Two of these close the magnetic circuit of a 170 µH output choke in a solar inverter, which has 36 turns and must not saturate at 183 A, with a 16 kHz ripple on the 50 Hz current. From the choke's centre, two legs of stacked blocks, each 22 × 50 mm in section, stand 26 mm to either side and end 27.1 mm up and down; the coils and their end plates round the legs reach 31 mm up and down, with openings of at least 23.6 × 51.2 mm for the core. A steel band 16 mm wide is drawn tight round the whole core, the next choke's centre is 122 mm away, everything is potted in resin, and 120,000 are needed a year.

At 183 A the core carries 170 µH × 183 A / (36 × 1,100 mm²) = 0.79 T, well below the saturation of iron-silicon powder. The insulated grains also keep eddy currents from the 16 kHz ripple small, which solid iron would not.

The yoke is a U whose back is 22 mm thick and 50 mm deep, the same section as the legs, so the flux is nowhere squeezed. Inner corners of 3 mm and outer ones of 25 mm share a centre and keep that width round the bend. The large outer radius also lets the band slide and pull evenly.

Coils and end plates are 62 mm long together, but the stacked legs only 54.2 mm. Stubs 8 mm long on the U make up the difference and leave 4.1 mm between each plate and the yoke's back.

The outline is the same through the whole depth, so the powder is pressed in one stroke, then annealed and soaked in resin.

The part in CadQuery (millimetres):

```python
"""Core yoke. A U of pressed iron-silicon powder; blocks of the same powder and thin spacers make up the legs.

Drawn as the lower yoke, with y up: y = 0 is where its stubs meet the legs, 27.1 below the choke's centre. The upper one is turned half round.
"""

import cadquery as cq

CORE_BUILD, CORE_STRIP, CORE_WINDOW, CORE_R, CORE_STUB = 22, 50, 30, 3, 8

window = (
    cq.Workplane("XY", origin=(0, -CORE_STUB, 0))
    .box(CORE_WINDOW, CORE_STUB, CORE_STRIP, centered=(True, False, True))
    .edges("|Z and <Y")
    .fillet(CORE_R)
)

yoke = (
    cq.Workplane("XY", origin=(0, -(CORE_STUB + CORE_BUILD), 0))
    .box(CORE_WINDOW + 2 * CORE_BUILD, CORE_STUB + CORE_BUILD, CORE_STRIP, centered=(True, False, True))
    .edges("|Z and <Y")
    .fillet(CORE_R + CORE_BUILD)
    .cut(window)
)

result = yoke
```
